- Holds two plates of a small drone exactly 28 mm apart; four per craft, 1,200 a year.
- An M3 × 8 screw enters each end along the axis: 5 mm deep at the bottom, up to 6.5 mm at the top.
- Two rings slide over it from the top: a hard plastic one covering the lowest 10.4 mm, and a rubbery one above. Both are 8.5 mm outside and, but for a small flat on the hard one, need at least 1.5 mm of wall.
- Up to 20 N sideways from the hard ring, anywhere in its height.
- Must be light and not rust.

The rings limit the diameter to 5.5 mm, and an M3 thread needs metal round it. A 5 mm bar leaves 1 mm outside the thread and is a stock size, so only the ends need work: saw, face, chamfer, drill and tap in a collet, then anodise.

With 20 N at the top of the hard ring, the bottom end sees 20 × 10.4 = 208 N mm. Its chamfered end section of 6.7 mm³ carries that at 31 MPa, far below the yield of 6061-T6.

Threads are 8 mm deep, more than the longest engagement of 6.5 mm. The 2.5 mm drill goes 10 mm deep for the tap's lead, and the middle stays solid. A slim chamfer, 0.4 mm long, lets the rubbery ring start over the end.

CAD program (build123d, mm):

```python
"""Standoff."""

from math import radians, tan
from build123d import *

BAY_H = 28
LEAD_IN = 0.4  # length of the outer chamfer at each end, which is half as deep
STANDOFF_D = 5
THREAD_D = 3
THREAD_DEPTH = 8
TAP_DRILL_D, TAP_DRILL_DEPTH, DRILL_POINT = 2.5, 10, 118
MOUTH_CHAMFER = 0.2

point = TAP_DRILL_D / 2 / tan(radians(DRILL_POINT / 2))
with BuildPart() as standoff:
    with BuildSketch(Plane.XZ):
        Polygon(
            (THREAD_D / 2 + MOUTH_CHAMFER, 0), (STANDOFF_D / 2 - LEAD_IN / 2, 0), (STANDOFF_D / 2, LEAD_IN),
            (STANDOFF_D / 2, BAY_H / 2), (0, BAY_H / 2), (0, TAP_DRILL_DEPTH + point), (TAP_DRILL_D / 2, TAP_DRILL_DEPTH),
            (TAP_DRILL_D / 2, THREAD_DEPTH), (THREAD_D / 2, THREAD_DEPTH), (THREAD_D / 2, MOUTH_CHAMFER), align=None)
    revolve(axis=Axis.Z)
    mirror(about=Plane.XY.offset(BAY_H / 2))

result = standoff.part
```
